- Closes the outer side of each arm of a camera gimbal's fork, over a motor or bearing and thin cables. One piece must fit both sides, turned over.
- Datum: where the camera's pitch axis (x) crosses the roll axis (y, positive rearward); mm.
- Fork arm: flat outer face at x=17.6. Its outline is an arc of 8.2 radius about the pitch axis, running tangentially to 5.7 half height at y=16.2. The rear edge has a 0.8 chamfer, so the flat face ends at y=15.4.
- Open pocket in that face, y=8.4 to 15, half height 5.6 narrowing to 4.6, over 4 deep. Cables run through its middle.
- The fork rolls 30° each way under a fixed ledge 16.7 above the roll axis.
- No load but touch; it adds to the mass the gimbal turns.
- 60,000 a year.

Nothing bears on this cover, so I keep it to a 1.2 mm plate of PC-ABS, glued on. It is injection moulded with a flat parting at its seat.

The outline follows the fork arm, set in by 0.05 mm, and stops 0.8 mm short of its rear end. Toward the outside the edge slopes in by 1.1 mm. That adds room when the fork rolls 30°: the highest corner then comes to about 16.1 mm above the roll axis, under the ledge at 16.7.

Four pegs, 1.4 mm across and 1.4 mm long, sit near the pocket's upper and lower walls and locate the cap while the glue sets. One pair is 0.1 mm clear of the pocket's front wall, at y=9.2, z=±4.6, and the other 0.1 mm clear of its rear wall, at y=14.2, z=±3.9. A single pair midway, at y=11.6, would hold only the cap's height: it could slide about 2.5 mm forward, which uncovers the pocket's rear, or 0.5 mm back. The middle stays free for the cables. The shape is symmetrical about the pitch axis's level, so the same piece turned over fits the other arm. A panel sunk 0.15 mm is there for looks.

The model, in FreeCAD:

```python
"""Side cap."""

import math
import FreeCAD as App
import Part
from FreeCAD import Vector

DRUM_D = 16.4
YOKE_OUT = 17.6
YOKE_BACK = 16.2
YOKE_TAIL = 5.6
SIDE_CAP_T = 1.2


def tan(degrees):
    return math.tan(math.radians(degrees))


def polar(radius, degrees):
    return radius * math.cos(math.radians(degrees)), radius * math.sin(math.radians(degrees))


def teardrop(x, shrink=0.0, back=YOKE_BACK):
    """The outline of the yoke's arm."""
    r = DRUM_D / 2 - shrink
    lean = math.degrees(math.atan2(DRUM_D / 2 - YOKE_TAIL, YOKE_BACK))
    y, z = polar(r, 90 - lean)
    tail = z - (back - shrink - y) * tan(lean)
    a, b, c, d = (Vector(x, *p) for p in ((y, z), (back - shrink, tail), (back - shrink, -tail), (y, -z)))
    return Part.Wire([
        Part.Arc(d, Vector(x, -r, 0), a).toShape(),
        Part.makeLine(a, b),
        Part.makeLine(b, c),
        Part.makeLine(c, d),
    ])


back = YOKE_BACK - 0.8
cap = Part.makeLoft([teardrop(YOKE_OUT + x, shrink, back) for x, shrink in ((0, 0.05), (0.5, 0.1), (SIDE_CAP_T, 1.1))], True, True)
cap = cap.cut(Part.Face(teardrop(YOKE_OUT + SIDE_CAP_T, 2.3, back)).extrude(Vector(-0.15, 0, 0)))  # sunk panel
pegs = [
    Part.makeCylinder(1.4 / 2, 1.4, Vector(YOKE_OUT, y, side * z), Vector(-1, 0, 0))
    for y, z in ((9.2, 4.6), (14.2, 3.9))
    for side in (1, -1)
]  # pegs at the front and rear walls of the yoke's pocket
cap = cap.multiFuse(pegs)

result = cap
Part.show(result)
```
